- Purpose: passes the motor's torque to the hollow input sleeve of a robot's base reducer, with a cable tube running through its middle.
- Datum: the sleeve's upper face, heights upward.
- Sleeve: face 130 across, pilot 69.96 diameter and 6 high, eight M5 threads on a 116 circle.
- Pinion: module 2, 25 teeth, 20°, axis 115 away, teeth from 3 to 21 high. The step down is 3.6 to 1.
- A ball bearing, 80 × 100 × 10, steadies the free end. Its inner ring starts at 22.
- Cable tube: 60 outside, standing still.
- Room: 95 radius. The roof is at 21 outside a radius of 58, and a seal lies at 34 over the middle.
- Worst torque 83 N·m; about 830 rpm; in grease.
- Quantity: 300 a year.

A ratio of 3.6 on 25 teeth gives 90 teeth, and the 115 mm centres confirm it: 2 × (25 + 90) / 2. The tip diameter is 184 mm, which leaves 3 mm to the wall.

The teeth are 18 mm wide and mesh over 15. At 83 N·m the tooth force is 83 / 0.09 = 920 N, and the root stress about 920 / (15 × 2 × 0.44) = 70 MPa. Strength is easy, so wear decides. The gear is 16MnCr5, turned, drilled, hobbed, case-hardened and ground.

A 70 mm bore fits the sleeve's pilot and clears the cable tube by 5 mm. Eight M5 screws sit in counterbores 8 mm deep. Their heads stay below the gear's face, and 10 mm of metal remains under them.

A hub rises from the same piece to carry the bearing: 80 mm across, with an 86 mm shoulder at 22 mm. It ends at 31.5 mm, under the seal.

The part in CadQuery (millimetres):

```python
"""J1 centre gear."""

import math
import cadquery as cq

LEAD = 0.8
RV1_HOLE = 71  # size 100C
ROOF_Z = 227
J1_MODULE = 2
WHEEL_TEETH = 90
BACKLASH = 0.1
WHEEL_Z = 205
WHEEL_W = 18
WHEEL_WEB = 10
WHEEL_CIRCLE = 116
WHEEL_BEARING = (80, 100, 10)
CLEAR = {3: 3.4, 4: 4.5, 5: 5.5, 6: 6.6, 8: 9, 10: 11, 12: 13.5}


def polar(r, angle):
    return r * math.cos(math.radians(angle)), r * math.sin(math.radians(angle))


def spur(module, teeth):
    """Involute teeth, the first on +x."""
    pitch, base = module * teeth / 2, module * teeth / 2 * math.cos(math.radians(20))
    involute = lambda r: math.degrees(math.tan(math.acos(base / r)) - math.acos(base / r))
    half = lambda r: math.degrees((math.pi * module / 2 - BACKLASH) / 2 / pitch) + involute(pitch) - involute(max(r, base))
    root, tip = pitch - 1.25 * module, pitch + module
    radii = [root + (tip - root) * k / 5 for k in range(6)]
    profile = cq.Workplane("XY").moveTo(*polar(root, -half(root)))
    for k in range(teeth):
        a = 360 * k / teeth
        up, down = ([polar(r, a + way * half(r)) for r in radii] for way in (-1, 1))
        profile = (
            profile.spline(up[1:], includeCurrent=True)
            .threePointArc(polar(tip, a), down[-1])
            .spline(down[-2::-1], includeCurrent=True)
            .threePointArc(polar(root, a + 180 / teeth), polar(root, a + 360 / teeth - half(root)))
        )
    return profile.close()


WHEEL_SHOULDER = ROOF_Z - WHEEL_Z
WHEEL_TOP = WHEEL_SHOULDER + WHEEL_BEARING[2] - 0.5
WHEEL_HUB = WHEEL_BEARING[0] / 2
HUB_FILLET = 1.2
WHEEL_SEAT = (RV1_HOLE - 1) / 2

hub = (
    cq.Workplane("XZ")
    .moveTo(0, WHEEL_W)
    .lineTo(0, WHEEL_TOP)
    .lineTo(WHEEL_HUB - 1, WHEEL_TOP)
    .lineTo(WHEEL_HUB, WHEEL_TOP - 1)
    .lineTo(WHEEL_HUB, WHEEL_SHOULDER)
    .lineTo(WHEEL_HUB + 3, WHEEL_SHOULDER)
    .lineTo(WHEEL_HUB + 3, WHEEL_W + HUB_FILLET)
    .tangentArcPoint((HUB_FILLET, -HUB_FILLET))
    .close()
    .revolve(360, (0, 0), (0, 1))
)

# bore with a lead-in at the bottom
bore = (
    cq.Workplane("XZ")
    .polyline([
        (0, -0.5),
        (WHEEL_SEAT + LEAD + 0.5, -0.5),
        (WHEEL_SEAT, LEAD),
        (WHEEL_SEAT, WHEEL_TOP + 1),
        (0, WHEEL_TOP + 1),
    ])
    .close()
    .revolve(360, (0, 0), (0, 1))
)

wheel = (
    spur(J1_MODULE, WHEEL_TEETH)
    .extrude(WHEEL_W)
    .union(hub)
    .cut(bore)
    .copyWorkplane(cq.Workplane("XY", origin=(0, 0, WHEEL_W)))
    .polarArray(WHEEL_CIRCLE / 2, 0, 360, 8)
    .cboreHole(CLEAR[5], 9.5, WHEEL_W - WHEEL_WEB)
)

result = wheel
```
